- Holds the end of a corrugated conduit on a robot's last wrist housing, from where it loops to the gripper.
- Datum, in mm: the mounting plane, z = 0, z pointing away from the housing. Two M5 screws at (0, 0) and (−16, 0); the first also holds a cable clip on top.
- Conduit fitting M25 × 1.5: its seat is centred at (−5, 32, 28). Its axis points outward, tilted 47° from z toward the direction 155° from x.
- Behind the seat the fitting's thread reaches 14, with a lock nut 30 across flats and 5 thick.
- Pull from the conduit: allow 30 N in any direction, 24 outside the seat.
- Dust and splashes; 1,000 a year.

A seat that is tilted 47° and stands 28 mm above the screws can be had from flat sheet with a single fold. The bracket is cut by laser from 2 mm S235 and bent once, through 133°, with a 2 mm inside radius. It is then painted, as bare S235 would rust from the splashes.

The foot runs from the two 5.5 mm screw holes to the fold, which runs askew at 65° from x, square to the direction 155°, so that the leg faces the way the conduit leaves. The leg comes back over the foot. It is 36 mm wide, ends in a half round, and has a 25.5 mm hole for the fitting.

The leg's 29 mm up to the hole's centre keep the fitting's tail about 7 mm clear of the foot, and the lock nut can be slipped in from the side. A pull of 30 N at the fitting's outer end, up to 43 mm from the sheet in the fold, puts 1290 / 24 = 54 MPa on it. The foot bears more at the row of screw holes, which leave 23 of its 34 mm: there the lever is up to 58.5 mm and the section modulus 23 × 2² / 6 = 15.3 mm³, so 1755 / 15.3 = 115 MPa, about half of the 235 MPa at which S235 yields.

The part in CadQuery (millimetres):

```python
"""Conduit bracket."""

import math
import cadquery as cq

CLEARANCE_HOLE = {2: 2.4, 3: 3.4, 4: 4.5, 5: 5.5, 6: 6.6, 10: 11}
GLAND_THREAD = 25
MOUNT_XS = (0, 16)
BRACKET_T, BRACKET_W, BRACKET_EDGE = 2, 36, 9
BRACKET_FOLD, BRACKET_TURN, BRACKET_ANGLE, BRACKET_LEG = (-20, 39), 155, 133, 29


def polar(r, angle):
    return cq.Vector(r * math.cos(math.radians(angle)), r * math.sin(math.radians(angle)), 0)


BRACKET_BEND = cq.Location((*BRACKET_FOLD, 2 * BRACKET_T), (0, 0, 1), BRACKET_TURN)
BRACKET_ROOT = (
    BRACKET_BEND
    * cq.Location((0, 0, 0), (0, 1, 0), -BRACKET_ANGLE)
    * cq.Location((0, 0, -2 * BRACKET_T))
)


def bracket_foot():
    heel, edge = -max(MOUNT_XS) - BRACKET_EDGE, BRACKET_EDGE
    fold = [cq.Vector(*BRACKET_FOLD, 0) + polar(BRACKET_W / 2, BRACKET_TURN + side) for side in (-90, 90)]
    shoulder = fold[0] - polar(6, BRACKET_TURN)
    outline = [(heel, -edge), (edge, -edge), (edge, edge)]
    outline += [(p.x, p.y) for p in (shoulder, *fold)]
    outline += [(heel, edge)]
    return (
        cq.Workplane("XY")
        .polyline(outline)
        .close()
        .extrude(BRACKET_T)
        .edges("|Z")
        .filter(lambda e: min((e.Center() - end).Length for end in fold) > BRACKET_T)
        .fillet(4)
        .faces(">Z")
        .workplane(origin=(0, 0, 0))
        .pushPoints([(-x, 0) for x in MOUNT_XS])
        .hole(CLEARANCE_HOLE[5])
    )


def bracket_leg(length):
    return (
        cq.Workplane(cq.Plane(BRACKET_ROOT))
        .moveTo(0, -BRACKET_W / 2)
        .lineTo(length, -BRACKET_W / 2)
        .threePointArc((length + BRACKET_W / 2, 0), (length, BRACKET_W / 2))
        .lineTo(0, BRACKET_W / 2)
        .close()
        .moveTo(length, 0)
        .circle(GLAND_THREAD / 2 + 0.25)
        .extrude(BRACKET_T)
    )


def make_conduit_bracket():
    """On the last housing, it takes the fitting from which the conduit winds round the hand"""
    across = cq.Plane(
        origin=(*BRACKET_FOLD, 2 * BRACKET_T),
        xDir=polar(1, BRACKET_TURN + 90),
        normal=polar(1, BRACKET_TURN),
    )
    bend = (
        cq.Workplane(across)
        .moveTo(0, -1.5 * BRACKET_T)
        .rect(BRACKET_W, BRACKET_T)
        .revolve(BRACKET_ANGLE, (0, 0, 0), (-1, 0, 0))
    )
    return bracket_foot().union(bend).union(bracket_leg(BRACKET_LEG))


result = make_conduit_bracket()
```
